This is the start and stop key on a robot's top, pressed by a finger with up to 10 N. Measure from the key's centre and down from a level plane 0.5 mm above the cover's face there.

The key shows in an opening of 34.6 x 22.6 mm in the cover, with 8.3 mm corners. Below that it passes an opening of 34 x 22 mm, with 8 mm corners, in an ABS deck whose underside is 6.2 mm down. That underside is free for 45 mm behind the centre and for 20 mm to each side of it. A small switch sits on a board right under the centre; its top is 11.4 mm down and it closes after 0.25 mm. The key has to return by itself and mustn't rattle or hold the switch down. Dust and splashes are usual. 200,000 a year.

The travel is well under a millimetre, so the key can hang on its own springs, with no separate spring or guide. It is one ABS moulding: cap with two lugs, two arms, and a bar that is welded under the ABS deck.

The cap has 0.25 mm of play on each side in the deck's opening and ends 0.3 mm below the datum plane, almost flush with the cover. It is hollow from below. A 3.4 mm pin reaches down to 0.4 mm above the switch, so the switch closes after 0.65 mm.

The arms are 4 mm wide, 1.1 thick and about 19 long. Bending them by that travel takes only about 0.15 N at the key's centre, and the stress at the bar is 0.15 x 30 / 1.6 = 3 MPa, so that won't tire them. From a finger over the pin, the force goes down into the switch, not into the arms. With the arms alone, a finger 12 mm to one side tips the cap by about 5 degrees, until the far arm meets the deck. That doesn't stop it: the arm touches 11 mm behind the pin, so the cap turns on about a line through both, to about 8 degrees, where it jams in the opening. The pressed end sinks nearly 3 mm and bends the near arm by 1.7 mm at the cap. That is 3 x 2200 x 1.1 x 1.7 / 19² = 34 MPa, and nearly 40 with the arm's twist. ABS yields near 40 MPa, so the arms alone don't stand that.

So the cap has a lug in the middle of each end, 5 mm wide, 1.1 thick and level with the arms, that reaches 1.5 mm out, under the deck. The far lug lies in line with the finger and the pin, and stops the cap at about 4 degrees. The arms then bend only 0.44 mm more or less than under a finger over the pin, and bear 3 + 3 x 2200 x 1.1 x 0.44 / 19² = 12 MPa. The switch gets up to 10 + 10 x 12 / 18 = 17 N and must be rated for it.

Splashes aren't kept out. The gap round the cap, about 0.3 mm in the deck, is open, and water drips from the cap's rim onto the board. So the board's designer is asked for a switch sealed to IP67, with the same height and travel and rated for the 17 N. The board's whole top must be coated with protective lacquer, except in its sockets and on the switch's plunger, which it could stick, since water runs on over the board and along the arms. The sockets need a filling of silicone grease before their plugs go in, or that water gets to their pins.

The part in build123d (millimetres):

```python
"""Button. It hangs on two springy arms from a bar that is welded under the deck.

The key's centre is at x = y = 0, +y points to the robot's rear and z points up; the brief's datum plane is z = 88 (COVER_TOP).
"""

from build123d import *

DRAFT = 1
WALL = 2.2
DECK_TOP = 84
COVER_TOP = 88
BUTTON_SIZE = (34, 22)
BUTTON_ARM = 30
BUTTON_DROP = 1.6
DECK_UNDER = DECK_TOP - WALL
BOARD_Z = 70  # underside of the switch's board, which is 1.6 thick


def rect(x, y, r=0):
    with BuildSketch(mode=Mode.PRIVATE) as sketch:
        with Locations((sum(x) / 2, sum(y) / 2)):
            size = abs(x[1] - x[0]), abs(y[1] - y[0])
            RectangleRounded(*size, r) if r else Rectangle(*size)
    return sketch.face()


def bar(at, wide, long, r=0, turn=0):
    return rect((-wide / 2, wide / 2), (-long / 2, long / 2), r).moved(Location(at, turn))


def disc(at, d):
    return Face(Wire.make_circle(d / 2, Plane((*at, 0))))


def prism(outline, start, end, draft=DRAFT, along="z", r=0):
    """The outline, (x, y) along z, (x, z) along y or (y, z) along x, at its size at start and narrowing toward end, whose edge r rounds."""
    if along == "y":
        start, end = -start, -end
    solid = Solid.extrude(outline.moved(Pos(0, 0, start)), Vector(0, 0, end - start))
    if draft:
        sides = [face for face in solid.faces() if abs(face.normal_at().Z) < 0.01]
        solid = solid.draft(sides, Plane((0, 0, start), z_dir=(0, 0, end - start)), draft)
    if r:
        solid = solid.fillet(r, solid.faces().sort_by(Axis.Z, reverse=end < start)[-1].edges())
    return solid.moved({"x": Plane.YZ, "y": Plane.XZ, "z": Plane.XY}[along].location)


def pad(outlines, start, end, draft=DRAFT, along="z", mode=Mode.ADD, r=0):
    add([prism(o, start, end, draft, along, r) for o in (outlines if isinstance(outlines, list) else [outlines])], mode=mode)


def pocket(outlines, start, end, draft=DRAFT, along="z", r=0):
    pad(outlines, start, end, draft, along, Mode.SUBTRACT, r)


def both_ends(x, y, r=0):
    """A rectangle and its mirror image."""
    return [rect((side * x[0], side * x[1]), y, r) for side in (-1, 1)]


size, low = lambda by: bar((0, 0), BUTTON_SIZE[0] + 2 * by, BUTTON_SIZE[1] + 2 * by, 8 + by), DECK_UNDER - BUTTON_DROP
with BuildPart() as button:
    pad(size(-0.25), low, COVER_TOP - 0.3)
    pad(both_ends((5, 9), (9, BUTTON_ARM + 1)), low, low + 1.1, 0)
    pad(both_ends((16, 18.25), (-2.5, 2.5)), low, low + 1.1, 0)  # lugs that meet the deck when the cap tips, and so spare the arms
    pad(rect((-12, 12), (BUTTON_ARM, BUTTON_ARM + 7), 1), low, DECK_UNDER)
    pocket(size(-1.6), low, COVER_TOP - 2)
    pad(disc((0, 0), 3.4), COVER_TOP - 1.5, BOARD_Z + 7)  # 0.4 clear of the switch, which is 5 high and closes in 0.25

result = button.part
```
